- Fills the gap between a robot's wrist and its turning tool flange, round a reducer, and takes the heads of the screws that hold that reducer.
- Datum: the reducer's output face, on the twist axis. Distances run toward the wrist.
- Reducer case: 72 mm body up to 27 mm, then a 93 mm flange from 27 to 35 mm with eight 4.5 mm holes on an 82 circle.
- The wrist behind it has M4 threads in line with these holes and is 94 mm across. The screws are M4 × 25.
- The tool flange, also 94 mm across, turns and ends at 2 mm. It has a notch 4 mm wide and 2.2 mm deep in its rim, with a half-round floor; at zero, this stands midway between two of the screws, and a blade gauge must drop into a matching one here.
- Twisting load on the case: 73 N m peak. Spatter and dust.
- 150 a year.

The outside follows the wrist and the tool flange at 94 mm, and the bore clears the reducer's body by 0.05 mm. The ring runs from 3 to 27 mm, which leaves 1 mm to the turning flange.

With M4 × 25 screws, the heads have to sit deep inside. I sink them 15 mm in 8 mm counterbores, so 9 mm of ring and 8 mm of case flange are clamped and 8 mm of thread engages. The counterbores leave 1 mm of wall inside and 2 mm outside, enough because the load there is only endways. To hold 73 N m by friction each screw needs 73 / (8 × 0.15 × 0.041) = 1.5 kN.

Aluminium keeps mass off the wrist. 6061-T6 tube wastes less than bar; it is turned, then drilled and notched on the mill. The 4 mm notch runs 12 mm along the rim from the front face. White paint covers the outside.

The part in CadQuery (millimetres):

```python
"""Neck ring."""

import cadquery as cq

CLEARANCE = 4.5
COUNTERBORE = 8

REDUCER_BODY = 72
FLANGE_FROM = 27
NECK_RING_Z = 3
SCREW_CIRCLE = 82
SCREW_LEVEL = 18
NECK = 94
LEAD = 0.5

# a plain ring with broken edges
ring = (
    cq.Workplane("XY", origin=(0, 0, NECK_RING_Z))
    .circle(NECK / 2)
    .circle((REDUCER_BODY + 0.05) / 2)
    .extrude(FLANGE_FROM - NECK_RING_Z)
    .edges("%CIRCLE")
    .chamfer(LEAD)
)

# socket screws, their heads sunk from the lower face
ring = (
    ring.faces("<Z")
    .workplane(origin=(0, 0, 0))
    .polarArray(SCREW_CIRCLE / 2, 22.5, 360, 8)
    .cboreHole(CLEARANCE, COUNTERBORE, SCREW_LEVEL - NECK_RING_Z)
)

# a blade drops into the notches of neck ring and tool flange at J6's zero
zero_notch = (
    cq.Workplane("XY", origin=(0, 0, NECK_RING_Z - 1))
    .center(0, -NECK / 2 - 1.4)
    .slot2D(3.2 + 4, 4, 90)
    .extrude(13)
)

result = ring.cut(zero_notch)
```
